This part closes the side of a robot's wrist over a reducer and keeps its grease in. It tilts with the hand and carries no load but knocks.

All heights are from the machined ring face of the iron fork:
- the ring is 180 mm in outside diameter, and the reducer's flange in it is 151.96 mm and stands 14 mm proud;
- twelve M6 screw heads on a 140 mm circle reach a height of 20 mm, and the turning input shaft in the middle reaches 18 mm;
- the ring has iron for screws between the flange and its rim.

Fresh grease is pressed in here through an M8 nipple with 7 mm of thread, which must not touch the shaft. Coolant and chips outside, IP54. 1,500 a year.

The cover is a shallow round cap, so I turn it from 6061-T6 bar and drill it in a jig. The inside is 153 mm across and 20.5 mm deep. That clears the reducer's flange by 0.5 mm all round and the screw heads by 0.5 mm.

An O-ring of 152 x 2 mm seals it. It sits round the reducer's flange in a step of the cover, 157.6 mm across and 1.6 mm deep, which squeezes it by 20%. The cover's face still closes metal to metal on the ring.

Outside the O-ring there is room for one row of small screws: six M5 on 169.5 mm, through a flange 8 mm thick.

The side wall is 3.5 mm thick. The end rises to 6.5 mm toward the middle, where the M8 thread for the nipple gets five pitches. The nipple's tip ends 2 mm above the shaft. Chamfered outer edges and paint finish it.

The model, in build123d:

```python
"""J5 cover."""

import math
from typing import NamedTuple
from build123d import *

UNIT = {"X": Vector(1, 0, 0), "Y": Vector(0, 1, 0), "Z": Vector(0, 0, 1)}
CENTRE = [(0, 0)]
METRIC = {3: (0.5, 5.5, 2.5, 3.4, 6.5), 4: (0.7, 7, 3, 4.5, 8), 5: (0.8, 8.5, 4, 5.5, 9.5), 6: (1, 10, 5, 6.6, 11),
          8: (1.25, 13, 6, 9, 14), 10: (1.5, 16, 8, 11, 17), 12: (1.75, 18, 10, 13.5, 20), 16: (2, 24, 14, 17.5, 26)}
TAP_DRILL = {3: 2.5, 4: 3.3, 5: 4.2, 6: 5, 8: 6.8, 10: 8.5, 12: 10.2, 16: 14}
COUNTERSINK = 2.24  # ISO 10642: the head, in diameters


def polar(radius, angle, centre=(0, 0)):
    return centre[0] + radius * math.cos(math.radians(angle)), centre[1] + radius * math.sin(math.radians(angle))


def circle_of(count, diameter, first=0, centre=(0, 0)):
    return [polar(diameter / 2, first + 360 * k / count, centre) for k in range(count)]


def winding(points):
    """1 for an outline that runs anticlockwise, else -1."""
    return 1 if sum(a[0] * b[1] - a[1] * b[0] for a, b in zip(points, points[1:] + points[:1])) > 0 else -1


def spot(axis, level, p=(0, 0)):
    return Vector({"X": (level, p[0], p[1]), "Y": (p[0], level, p[1]), "Z": (p[0], p[1], level)}[axis])


def toward(way, level=0, p=(0, 0), turn=0):
    """A place whose z points that way."""
    axis = way[1]
    plane = Plane(spot(axis, level, p), x_dir=UNIT["Y" if axis == "X" else "X"], z_dir=UNIT[axis] * int(way[0] + "1"))
    return plane.location * Rot(0, 0, turn)


def point(frame, *p):
    return (frame * Pos(*p)).position


def heading(frame, *v):
    return point(frame, *v) - frame.position


class Cut(NamedTuple):
    """A machined feature along an axis, from its mouth to its floor."""
    kind: str  # face (points are its outline), back (of a flange), spot (a spot face behind its hole), bore, seat (H7, with a lead-in), drill, sink (a countersunk hole), ream or tap
    name: str
    axis: str
    mouth: float
    floor: float
    points: list
    d: float = 0
    cored: float = 0  # the diameter that is open before the cut; of a countersink, its mouth
    frame: Location = Location()

    @property
    def side(self):
        return 1 if self.mouth > self.floor else -1


class Bolts(NamedTuple):
    """A set of ISO 4762 screws: the heads bear at seat, the thread starts at joint."""
    name: str
    size: int
    length: int
    axis: str
    seat: float
    joint: float
    points: list
    sink: float = 0  # depth of the counterbore or spot face
    frame: Location = Location()
    lock: bool = False  # set with thread lock
    flush: bool = False  # countersunk, ISO 10642: the heads end at seat

    @property
    def side(self):
        return 1 if self.seat > self.joint else -1

    def tapped(self):
        floor = self.seat - self.side * (self.length + 1.6 * METRIC[self.size][0])
        return [Cut("tap", self.name, self.axis, self.joint, floor, self.points, self.size, frame=self.frame)]

    def cleared(self):
        *_, hole, counterbore = METRIC[self.size]
        if self.flush:
            return [Cut("sink", self.name, self.axis, self.seat, self.joint, self.points, hole, COUNTERSINK * self.size, self.frame)]
        sunk = Cut("bore", self.name, self.axis, self.seat + self.side * self.sink, self.seat, self.points, counterbore, frame=self.frame)
        return [sunk] * bool(self.sink) + [Cut("drill", self.name, self.axis, self.seat, self.joint - self.side * 0.5, self.points, hole, frame=self.frame)]

    def places(self):
        return [self.frame * toward("+-"[self.side < 0] + self.axis, self.seat, p) for p in self.points]

    def of(self, place):
        """The same screws as a piece sees them whose z axis runs along them."""
        seats, joints = ([point(place.inverse() * self.frame, spot(self.axis, level, p)) for p in self.points] for level in (self.seat, self.joint))
        return self._replace(axis="Z", seat=round(seats[0].Z, 4), joint=round(joints[0].Z, 4), points=[(p.X, p.Y) for p in seats], frame=Location())


class Reducer(NamedTuple):
    """A two-stage cycloidal reducer; z = 0 is its carrier's face, and the first stage lies toward +z."""
    name: str
    length: float
    carrier: float
    sun: float
    case: list  # steps: diameter, from, to
    shaft: list  # profile of the input
    ratio: float
    rated: int  # N m
    tilting: int  # N m that the main bearings bear in service
    case_ring: int  # bores of the O-rings on the case and on the carrier's face
    carrier_ring: int
    stub: tuple = ()  # splined end of the input: from, to
    input_bearings: tuple = ()  # where they begin
    heavy: tuple = ()  # bore, diameter and width of main bearings that are let into case and carrier
    post_share: float = 0.68  # diameter of the carrier's posts, as a share of the span

    @property
    def journal(self):
        """The diameter that the main bearings and the seal sit on."""
        return self.heavy[0] if self.heavy else round(0.92 * self.carrier)

    @property
    def bearing(self):
        return self.heavy or (self.journal, self.carrier, self.level(0.13))

    @property
    def span(self):
        return (self.journal - self.sun) / 2

    @property
    def cranks(self):
        return circle_of(3, self.sun + self.span)

    @property
    def posts(self):
        return circle_of(3, self.sun + 1.2 * self.span, 60)

    @property
    def post(self):
        return round(self.post_share * self.span)

    def level(self, share):
        return round(share * self.length, 1)


LEAD_IN = 0.6
GROOVE_DEPTH = 1.6
GROOVE_WIDTH = 2.8
J5_REDUCER = Reducer("J5 reducer", 54, 112, 20, [(128, 4, 36), (152, 36, 50)],
                     [(0, -12), (20, -12), (20, 8.5), (22, 8.5), (22, 36), (20, 36), (20, 54), (0, 54)], 41, 265, 780, 124, 100, (-37.5, -12), (1.5, 36), post_share=0.77)
RING_OUT = -98
J5_COVER_RING = J5_REDUCER.case[1][0]
J5_COVER = [(153, GROOVE_DEPTH), (J5_COVER_RING + 2 * GROOVE_WIDTH, GROOVE_DEPTH), (J5_COVER_RING + 2 * GROOVE_WIDTH, 0), (180, 0, 0.5), (180, 8, 1), (160, 8), (160, 24, 3),
            (100, 27), (0, 27), (0, 20.5), (153, 20.5)]
J5_COVER_PLACE = toward("-Y", RING_OUT)
J5_COVER_SCREWS = Bolts("J5 cover screw", 5, 16, "Y", RING_OUT - 8, RING_OUT, circle_of(6, 169.5))


def across(axis, level):
    return {"X": Plane.YZ, "Y": Plane.XZ, "Z": Plane.XY}[axis].offset(-level if axis == "Y" else level)


def corners(sketch, points, size):
    return [v for v in sketch.vertices() if any(p[2:] == (size,) and math.dist(p[:2], (v.X, v.Y)) < 1e-4 for p in points)]


def outline(points, plane=Plane.XY):
    with BuildSketch(plane) as sketch:
        Polygon(*[p[:2] for p in points[::winding(points)]], align=None)
        for radius in sorted({p[2] for p in points if len(p) > 2 and p[2]}):
            fillet(corners(sketch, points, radius), radius)
    return sketch.sketch


def circles(points, diameter, plane):
    with BuildSketch(plane) as sketch:
        with Locations(*[p[:2] for p in points]):
            Circle(diameter / 2)
    return sketch.sketch


def prism(axis, points, a, b, mode=Mode.ADD, frame=Location()):
    return extrude(frame * outline(points, across(axis, min(a, b))), amount=abs(b - a), dir=heading(frame, UNIT[axis]), mode=mode)


def rounds(axis, points, diameter, a, b, mode=Mode.ADD, frame=Location()):
    return extrude(frame * circles(points, diameter, across(axis, min(a, b))), amount=abs(b - a), dir=heading(frame, UNIT[axis]), mode=mode)


def turned(profile, axis="Z", at=(0, 0), mode=Mode.ADD, frame=Location()):
    points = [(p[0] / 2, *p[1:]) for p in profile]
    with BuildSketch(Plane.XZ) as sketch:
        Polygon(*[p[:2] for p in points], align=None)
        for size in sorted({p[2] for p in points if len(p) > 2}):
            chamfer(corners(sketch, points, size), size)
    place = frame * toward("+" + axis, 0, at, 7)
    return revolve(place * sketch.sketch, Axis(place.position, heading(place, 0, 0, 1)), mode=mode)


def ring(bore, diameter, a, b, edge=None):
    return [(d, z, *[edge] * bool(edge and d)) for d, z in ((bore, a), (diameter, a), (diameter, b), (bore, b))]


def swept(cut):
    """What the tools of a cut take away."""
    aside = dict(mode=Mode.PRIVATE, frame=cut.frame)
    if cut.kind == "face":
        return [prism(cut.axis, cut.points, cut.floor, cut.mouth, **aside)]
    if cut.kind == "back":
        return [turned(ring(cut.cored, cut.d, cut.floor, cut.mouth), cut.axis, at, **aside) for at in cut.points]
    if cut.kind == "seat":
        lip = cut.mouth + cut.side * 0.2
        profile = [(0, cut.floor), (cut.d, cut.floor), (cut.d, cut.mouth - cut.side * LEAD_IN), (cut.d + 2 * LEAD_IN + 0.4, lip), (0, lip)]
        return [turned(profile, cut.axis, at, **aside) for at in cut.points]
    if cut.kind == "sink":
        profile = [(0, cut.floor), (cut.d, cut.floor), (cut.d, cut.mouth - cut.side * (cut.cored - cut.d) / 2), (cut.cored, cut.mouth), (0, cut.mouth)]
        return [turned(profile, cut.axis, at, **aside) for at in cut.points]
    holes = [rounds(cut.axis, cut.points, cut.d, cut.floor, cut.mouth, **aside)]
    if cut.kind == "tap":
        holes.append(rounds(cut.axis, cut.points, TAP_DRILL[cut.d], cut.floor, cut.floor - cut.side * 2 * METRIC[cut.d][0], **aside))
    return holes


def machine(cuts):
    """Mills, bores, drills and taps the piece in hand."""
    for kinds in (("face", "back", "spot", "bore"), ("seat",), ("drill", "sink", "ream", "tap")):
        if chips := [solid for cut in cuts if cut.kind in kinds for shape in swept(cut) for solid in shape.solids()]:
            add(chips, mode=Mode.SUBTRACT)


J5_COVER_CUTS = [*J5_COVER_SCREWS.of(J5_COVER_PLACE).cleared(), Cut("tap", "grease inlet", "Z", 27, 18, CENTRE, 8)]
profile = J5_COVER
cuts = J5_COVER_CUTS

with BuildPart() as part:
    turned(profile)
    machine(cuts)

result = part.part
```
